One a year: the front top beam of a test frame, from which a height-adjustable deck hangs.

Datum: the beam's middle, x right, y back, in mm. It is welded onto two posts, 50 x 100, at x ±975. Two lift nuts turn on it at (±212.7, 0), with journals 34.8 across and thrust bearings 52 across. Together they carry 750 N. They must line up with two more on a rear beam, as one chain drives all four. A 25 mm rod rises past at (0, 20), and a lug 80 x 35 is welded on behind at x -30.

M6 screws from below hold nut keepers at (-92.7, ±14) and (286.7, ±14), and a chain guard at (-348, 0) and (-318, 0). From above come M6 at (619, 5) and (729, 5), M8 at (70, -31.8) and M4 at (830, 25). A scale needs two M4 in the rear face at x 210, 15 and 35 below the top.

The nuts need a flat seat, and several screws must be reached from below. A channel with its back up gives both: S235, 100 wide, 50 high and 8 thick, sawn to 2,000 mm so that it covers both posts.

Taken as resting freely on the posts, it bends with 375 N x 737 mm = 276 N m at a nut. The weakest section, at the right nut, loses the 35 mm hole and the scale's two M4 holes. It has about 8,500 mm³ left, so the stress is 32 MPa.

The rod passes through a 30 mm hole with 2.5 mm round it. Screws from below get 6.6 mm clearance holes. Those from above, and the scale's, get threads through the 8 mm wall, six turns for the M8. Four further M5 holes are spare.

All holes are made after the beam is welded in, because shrinkage would shift the nuts against those of the rear beam. It is enamelled with the frame.

The model, in build123d:

```python
"""Front header, lying on its back: x runs from the beam's left end, y forward from its middle, z down from its top.
The places in the sizes below are reckoned from the rod's axis, 20 behind the beam's middle."""

import math
from typing import NamedTuple
from build123d import *

PY = (0, 1, 0)
PZ = (0, 0, 1)
SIDES = (-1, 1)
COARSE = {4: 0.7, 5: 0.8, 6: 1, 8: 1.25, 10: 1.5, 12: 1.75, 16: 2}
CLEAR = {4: 4.5, 5: 5.5, 6: 6.6, 8: 9, 10: 11, 12: 13, 16: 17}
EDGE = 0.5  # lead-in on turned edges and at the mouths of tapped and reamed holes


class Drilling(NamedTuple):
    """A hole. depth is that of the full diameter; thread is the tapped length, sink the mouth's diameter, overrun how far the tap goes past an open end; a flat one is bored to a flat floor."""
    at: tuple
    along: tuple
    d: float
    depth: float
    thread: float = 0
    pitch: float = 0
    ream: bool = False
    sink: float = 0
    overrun: float = 0
    flat: bool = False

    @property
    def core(self):
        """The stock drill that makes it."""
        d = self.d - self.pitch - (0.3 if self.ream else 0)
        return round(d, 1) if d <= 13 else math.ceil(d * 2 - 1e-6) / 2 - (0.5 if self.ream else 0)


def drilled(at, along, d, depth, sink=0):
    return Drilling(at, along, d, depth, sink=sink)


def tapped_through(at, along, d, length, pitch=0):
    pitch = pitch or COARSE[d]
    return Drilling(at, along, d, math.ceil(length + 4 * pitch), length, pitch, sink=d + 2 * EDGE, overrun=2.2 * pitch)


class Bar(NamedTuple):
    """A sawn length of stock, from 0 along its axis."""
    axis: str
    section: dict
    length: float
    holes: list = []


def oblong(x0, x1, y0, y1, r=0):
    return [(x0, y0, r), (x1, y0, r), (x1, y1, r), (x0, y1, r)]


LINK = 12.7  # pitch of the 08B roller chain
SCREW_X, FRONT_Y = 33.5 * LINK / 2, -20  # the four lift screws stand a whole chain of 180 links apart
REAR_Y = FRONT_Y + 43.5 * LINK
TUBE_W = 50
POST_X = 975
OUTER_X = POST_X + TUBE_W / 2
HEADER_W = 100
HEADER_H = 50
HEADER_WALL = 8
LIFT_AT = [(-SCREW_X, FRONT_Y), (SCREW_X, FRONT_Y), (SCREW_X, REAR_Y), (-SCREW_X, REAR_Y)]  # the first carries the handwheel
TEETH = 26
CHAIN_R = TEETH * LINK / (2 * math.pi)
THRUST_BORE = 35
KEEPER_T = 12
KEEPER_SCREWS = 28
KEEPER_REACH = 80
WHEEL_KEEPER_REACH = 126
KEEPER_WAY = (1, 1, 1, -1)  # the side of each screw on which its keeper stands
GUARD_X = -362
CHAIN_HALF = 5.8
TENSIONER_D = 70
THROW = 20
TENSIONER_X, TENSIONER_Y = 70, FRONT_Y - CHAIN_R + CHAIN_HALF + TENSIONER_D / 2
KEEPER_REACHES = [WHEEL_KEEPER_REACH] + 3 * [KEEPER_REACH]
KEEPER_SCREW_AT = [(x + way * (reach - KEEPER_T / 2), y + s * KEEPER_SCREWS / 2) for (x, y), way, reach in zip(LIFT_AT, KEEPER_WAY, KEEPER_REACHES) for s in SIDES]
GUARD_SCREW_X = (GUARD_X + 14, GUARD_X + 44)
BOX_X = 674
BOX_BACK = 25
BOX_SCREW_X = (-55, 55)
BOX_MID = 40
FRAME_EARTH_AT = (830, 5)
SCALE_AT = (216, 42)
VERNIER_X = SCALE_AT[0] - 6
VERNIER_SCREW_Z = (15, 35)
PRESS_Y, TAIL_HOLE = (0, 525), 30  # the presses' tail rods rise through the deck and the headers
HEADER_SPARE_AT = [(x, FRONT_Y) for x in (455, 520, 545, 570)]  # screws close these spare tapped holes in the front header


def header_beam(y, press_y, clear, taps, more=()):
    """A channel, drawn back down: its y and z are turned over in the frame. taps: (x, y, d)."""
    spot = lambda x, y_: (x + OUTER_X, y - y_, 0)
    return Bar("X", {"type": "channel", "w": HEADER_W, "h": HEADER_H, "wall": HEADER_WALL}, 2 * OUTER_X,
               [drilled(spot(s * SCREW_X, y), PZ, THRUST_BORE, HEADER_WALL + 2) for s in SIDES] + [drilled(spot(*p), PZ, CLEAR[6], HEADER_WALL + 2) for p in clear]
               + [tapped_through(spot(*p), PZ, d, HEADER_WALL) for *p, d in taps] + [drilled(spot(0, press_y), PZ, TAIL_HOLE, HEADER_WALL + 2), *more])


FRONT_HEADER = header_beam(FRONT_Y, PRESS_Y[0], KEEPER_SCREW_AT[:4] + [(x, FRONT_Y) for x in GUARD_SCREW_X],
                           [(BOX_X + x, BOX_BACK - BOX_MID, 6) for x in BOX_SCREW_X] + [(*FRAME_EARTH_AT, 4), (TENSIONER_X, TENSIONER_Y - THROW, 8)] + [(*p, 5) for p in HEADER_SPARE_AT],
                           [tapped_through((VERNIER_X + OUTER_X, -HEADER_W / 2, z), PY, 4, HEADER_WALL) for z in VERNIER_SCREW_Z])
ALONG = {"X": Plane.YZ, "Y": Plane.ZX, "Z": Plane.XY}
CUT = Mode.SUBTRACT


def sketch(corners):
    """A face on z = 0 through corners (x, y) or (x, y, radius)."""
    face = Face(Wire.make_polygon([c[:2] for c in corners]))
    face = face if face.normal_at().Z > 0 else -face
    for x, y, r in (c for c in corners if len(c) > 2 and c[2]):
        face = face.fillet_2d(r, [face.vertices().sort_by_distance((x, y, 0))[0]])
    return face


def disc(d):
    return Face(Wire.make_circle(d / 2))


def stock(bar):
    """The section of a sawn bar, at its start."""
    s = bar.section
    w, h, t, r = (s.get(key, 0) for key in ("w", "h", "wall", "r"))
    if s["type"] == "round":
        face = disc(s["d"])
    elif s["type"] == "angle":
        face = sketch([(0, 0), (w, 0), (w, t), (t, t), (t, h), (0, h)])
    elif s["type"] == "channel":
        face = sketch([(-w / 2, 0), (w / 2, 0), (w / 2, h), (w / 2 - t, h), (w / 2 - t, t), (t - w / 2, t), (t - w / 2, h), (-w / 2, h)])
    else:
        face = sketch(oblong(-w / 2, w / 2, -h / 2, h / 2, r))
        if s["type"] == "box":
            face = Face(face.outer_wire(), [sketch(oblong(t - w / 2, w / 2 - t, t - h / 2, h / 2 - t, r - t)).outer_wire()])
    return ALONG[bar.axis] * face


def spin(points, at=(0, 0, 0), along=PZ, mode=Mode.ADD):
    """Revolves the outline (radius, height) about a line."""
    add(Plane(at, z_dir=along) * Solid.revolve(Face(Wire.make_polygon([(r, 0, z) for r, z in points])), 360, Axis.Z), mode=mode)


def drill(holes):
    """Each hole with its mouth, its thread at the major diameter, and the drill's point."""
    for h in holes:
        r, core = h.d / 2, (h.core if h.thread else h.d) / 2
        mouth = [(h.sink / 2, 0), (r, h.sink / 2 - r)] if h.sink else [(r, 0)]
        thread = [(r, h.thread), (core, h.thread)] if h.thread else []
        spin([(0, 0), *mouth, *thread, (core, h.depth), (0, h.depth + core * math.tan(math.radians(31)) * (not h.flat))], h.at, h.along, CUT)


bar = FRONT_HEADER

with BuildPart() as part:
    extrude(stock(bar), bar.length, dir=ALONG[bar.axis].z_dir)
    drill(bar.holes)

result = part.part
```
